A narrow positioning stage has its motor in line with the screw, and this part holds it. Datum: x along the screw, whose axis is at y 0, z 13.5.

- Front neighbour: face at x 63.2, spigot 16.46 × 1.5 on the axis, M2 threads at (y −15, z 14.5) and (14, 15.5).
- Motor: 22 × 37, face at x 71.2 toward the front, pilot 7, M2 threads at y ±6. Coupling, 10 diameter, ends at x 63.5.
- Rear cap at x 114.4: 22 mm pilot, M2 screws at (−15.3, 2.6) and (15, 20).
- Wires with a plug already fitted pass along the +y side, from the rear to a duct at (11.6, 4.6). A 1.5 mm plate, 49.2 × 19.2, closes that side, with M2 screws at x 66.7 and 111, z 11.4.
- The motor's heat must reach the room air.
- Torque 12 mN m.
- Width up to 40, height up to 28; 150 a year.

With 150 a year and several fits on one axis, I mill this from 6061 and anodise it black.

A 3 mm web carries the motor. Its 7.02 mm hole takes the pilot, and a 16.5 mm bore in front fits the neighbour's spigot, so motor and screw line up without adjustment. Behind the web a 22.1 mm bore surrounds the motor and also centres the rear cap.

Behind the web, everything above z 4.4 on the −y side is cut away. The motor stands in the open air there, and a driver reaches one fixing screw. The other is reached through a 4.2 mm hole from the rear. On the +y side a pocket under the plate takes the wires and their plug, with about 1 mm of wall left to the motor.

The weak place is the roof over the motor. At the open edge it is only about 0.3 mm thick, so it must be milled with light cuts.

The part in build123d (millimetres):

```python
"""Motor housing."""

import math
from build123d import *

AXIS_Z = 13.5
BLOCK_BOTTOM = 0.3
EDGE = 0.4
LEAD_IN = 0.3
CORNER_R = 1
PITCH = {1.6: 0.35, 2: 0.4, 2.5: 0.45, 3: 0.5, 4: 0.7}  # ISO metric coarse
CLEAR = {1.6: 1.8, 2: 2.2, 2.5: 2.7, 3: 3.4}
BASE_Y = 18
LARGE_MOTOR = (22, 37, 3, 13.5, 7, 12, 2)
JOINT_X = 63.2
MOTOR_X = 71.2
CAP_X = 114.4
ROOF_Z, ROOF_Y, EAVE_Z = 24.75, 6.2, 22.5
SPIGOT_D = 16.5
MOTOR_SEAT_T = 3
PILOT_PLAY = 0.02
ACCESS_GAP = 0.1
HOUSING_SCREWS = [(-15, 14.5), (14, 15.5)]
DUCT, DUCT_W = [(0, 4.6), (11.6, 4.6)], 6.2
MOTOR_PLAY, WINDOW_Y, SHELF_Z, WINDOW_R = 0.1, 1.5, 4.4, 1.5  # the roof ends 1.5 short of the centre
ACCESS, ACCESS_T, ACCESS_R = (64.2, 113.4, 1.8, 21), 1.5, 2  # x and z, from and to
ACCESS_SCREWS, ACCESS_THREAD = [(66.7, 11.4), (111, 11.4)], 4.2
SIDE_ROOM, SIDE_ROOM_Y = (MOTOR_X, 108.5, 3.3, 19.5), 12
FRONT_DUCT, REAR_DUCT = (*DUCT[1], DUCT_W, 14), (9.6, 6, 8, 12)  # y, z, diameter, depth
DRIVER_HOLE = 4.2
CAP_SCREWS, CAP_THREAD = [(-15.3, 2.6), (15, 20)], 5.2
CUT = Mode.SUBTRACT


def level(z):
    return Plane.XY.offset(z)


def across(x):
    """The plane of y and z; its normal is +x."""
    return Plane.YZ.offset(x)


def beside(y):
    """The plane of x and z; its normal is -y."""
    return Plane.XZ.offset(-y)


def mirrored(half):
    """A whole outline from the half on the plus side of its first axis."""
    return half + [(-u, v) for u, v in reversed(half) if u]


def outline(points, mode=Mode.ADD):
    if sum(a[0] * b[1] - b[0] * a[1] for a, b in zip(points, points[1:] + points[:1])) < 0:
        points = points[::-1]
    return Polygon(*points, align=None, mode=mode)


def span(u0, u1, v0, v1, radius=0, mode=Mode.ADD):
    """A rectangle by its edges."""
    with Locations(((u0 + u1) / 2, (v0 + v1) / 2)):
        if radius:
            RectangleRounded(abs(u1 - u0), abs(v1 - v0), radius, mode=mode)
        else:
            Rectangle(abs(u1 - u0), abs(v1 - v0), mode=mode)


def holes(plane, spots, d, depth):
    """Holes that run along the plane's normal, or against it if the depth is negative."""
    with BuildSketch(plane) as sketch:
        with Locations(*spots):
            Circle(d / 2)
    extrude(sketch.sketch, depth, dir=plane.z_dir, mode=CUT)


def lead_in(plane, spots, d, size=LEAD_IN):
    """Chamfers the mouths of holes; the size has the sign of their depth."""
    radii = (d / 2 + abs(size), d / 2)
    with Locations(plane.offset(size / 2)):
        with Locations(*spots):
            Cone(*(radii if size > 0 else radii[::-1]), abs(size), mode=CUT)


def core_depth(m, depth):
    """How deep the tap drill goes for a blind thread."""
    return round(depth + 1.5 * PITCH[m] + 0.1, 1)


def tapped(plane, spots, m, depth):
    holes(plane, spots, m, depth)
    holes(plane, spots, m - PITCH[m], math.copysign(core_depth(m, abs(depth)), depth))


def motor_holes(motor):
    return [(0, -motor[5] / 2), (0, motor[5] / 2)]


def housing_section():
    with BuildSketch() as section:
        outline(mirrored([(BASE_Y - EDGE, BLOCK_BOTTOM), (BASE_Y, BLOCK_BOTTOM + EDGE), (BASE_Y, EAVE_Z), (ROOF_Y, ROOF_Z)]))
        fillet([v for v in section.vertices() if abs(v.Y - EAVE_Z) < 0.01], CORNER_R)
    return section.sketch


axis, seat = [(0, AXIS_Z)], MOTOR_X - MOTOR_SEAT_T
with BuildPart() as housing:
    extrude(across(JOINT_X) * housing_section(), CAP_X - JOINT_X, dir=(1, 0, 0))
    with BuildSketch(level(SHELF_Z)):
        span(MOTOR_X, CAP_X + 5, -BASE_Y - 5, WINDOW_Y, WINDOW_R)
    extrude(amount=ROOF_Z - SHELF_Z, mode=CUT)
    holes(across(MOTOR_X), axis, LARGE_MOTOR[0] + MOTOR_PLAY, CAP_X - MOTOR_X)
    holes(across(JOINT_X), axis, SPIGOT_D, seat - JOINT_X)
    lead_in(across(JOINT_X), axis, SPIGOT_D)
    holes(across(seat), axis, LARGE_MOTOR[4] + PILOT_PLAY, MOTOR_SEAT_T)
    lead_in(across(MOTOR_X), axis, LARGE_MOTOR[4] + PILOT_PLAY, -LEAD_IN)
    holes(across(seat), [(y, AXIS_Z) for _, y in motor_holes(LARGE_MOTOR)], CLEAR[2], MOTOR_SEAT_T)
    with BuildSketch(beside(BASE_Y)):
        span(*[edge + k * ACCESS_GAP for edge, k in zip(ACCESS, (-1, 1, -1, 1))], ACCESS_R + ACCESS_GAP)
    extrude(amount=ACCESS_T, mode=CUT)
    with BuildSketch(beside(BASE_Y)):
        span(*SIDE_ROOM, ACCESS_R + ACCESS_GAP)
    extrude(amount=BASE_Y - SIDE_ROOM_Y, mode=CUT)
    tapped(beside(BASE_Y - ACCESS_T), ACCESS_SCREWS, 2, ACCESS_THREAD)
    holes(across(JOINT_X), [FRONT_DUCT[:2]], *FRONT_DUCT[2:])
    lead_in(across(JOINT_X), [FRONT_DUCT[:2]], FRONT_DUCT[2])
    holes(across(CAP_X), [REAR_DUCT[:2]], REAR_DUCT[2], -REAR_DUCT[3])
    holes(across(JOINT_X), HOUSING_SCREWS, CLEAR[2], MOTOR_X - JOINT_X)
    holes(across(CAP_X), HOUSING_SCREWS[1:], DRIVER_HOLE, SIDE_ROOM[1] - 1 - CAP_X)
    tapped(across(CAP_X), CAP_SCREWS, 2, -CAP_THREAD)

result = housing.part
```
